Requirements for the cylinder in which a prosthetic knee's return plunger runs. The plunger is brass, 27.92 mm in diameter, and a spring under it straightens the leg. Heights count from the underside of the frame's floor plate, which is 8 mm thick.

- Guide the plunger over its stroke of 21 mm. Its skirt ends 24 mm up with the knee straight and 2.7 mm up at the lowest point.
- The side force from its link is 15 N at most.
- It stands in a round opening of the floor plate, 31 mm wide and stepped out to 33.5 mm over the lowest 2 mm, and must not lift out upward.
- A steel guide is bolted flat under the plate. Its round pilot, 27.96 mm and 2.2 mm high, enters the cylinder from below and has a 1.5 mm fillet at its root.
- Above the floor plate, other parts begin 16 mm from the axis.
- Greased, exposed to dust and sweat.
- 50 a year.

With 15 N of side force, strength hardly matters; bore and length do. The cup is an open tube turned from 6061 and anodised, a light partner for greased brass. Its bore is 28 mm, which leaves the plunger 0.08 mm of play and also fits over the guide's pilot, so both share one axis.

It is 42 mm high. With the knee straight the skirt is still 18 mm inside, enough to keep the plunger from tilting under its leaning link.

The outside is 30.96 mm, so the wall is about 1.5 mm and stays clear of the neighbours. At the foot a lip of 33 mm, 1.9 mm high, catches under a step in the floor plate's opening. The cup goes in from below, and the guide bolted beneath it shuts it in without screws of its own. The step is 2 mm deep, and a lip of the same height, a few hundredths oversize, would hold the guide off the plate. So the lip is held to 1.9 ± 0.05 mm, measured after anodising, which leaves at least 0.05 mm in hand for a shallow step. The cup can then rise by about 0.1 mm, which does no harm. The bore's lower edge has a 1.5 mm chamfer that clears the fillet at the pilot's root. Without it the cup would ride on that fillet and not seat.

CAD program (build123d, mm):

```python
"""Plunger cup. z = 0 is the underside of the floor plate; BASE_Z and CUP_TOP count from the knee's lower front pivot, 22 mm above it."""

from build123d import *

RUN = 0.04
LEAD = 0.3  # lead-in of bores
EDGE = 0.5  # chamfer of the upper rim
BASE_Z = -22
PILOT_ROOT_R = 1.5
CUP_D, CUP_TOP, CUP_LIP_D, CUP_LIP_T = 31, 20, 33, 1.9  # the lip is 0.1 lower than its step is deep, so the guide lies flat on the plate
PLUNGER_D = 28
ON_FLOOR = (Align.CENTER, Align.CENTER, Align.MIN)


def turned(*points):
    """The half section (radius, z), revolved about z."""
    with BuildPart() as part:
        with BuildSketch(Plane.XZ):
            with BuildLine():
                Polyline(*points, close=True)
            make_face()
        revolve(axis=Axis.Z)
    return part.part


def seat(d, depth, through=False):
    """A fitted bore with its lead-in, down from z = 0."""
    end = [(d / 2, LEAD - depth), (d / 2 + LEAD, -depth)] if through else [(d / 2, -depth)]
    return turned((0, 0), (d / 2 + LEAD, 0), (d / 2, -LEAD), *end, (0, -depth))


def cut(feature, *places):
    with Locations(*places):
        add(feature, mode=Mode.SUBTRACT)


height = CUP_TOP - BASE_Z
with BuildPart() as cup:
    Cylinder((CUP_D - RUN) / 2, height, align=ON_FLOOR)
    chamfer(cup.edges().group_by(Axis.Z)[-1], EDGE)
    Cylinder(CUP_LIP_D / 2, CUP_LIP_T, align=ON_FLOOR)
    cut(seat(PLUNGER_D, height), (0, 0, height))
    chamfer(cup.edges().group_by(Axis.Z)[0].sort_by(SortBy.RADIUS)[0], PILOT_ROOT_R)  # clears the fillet at the root of the guide's pilot

result = cup.part
```
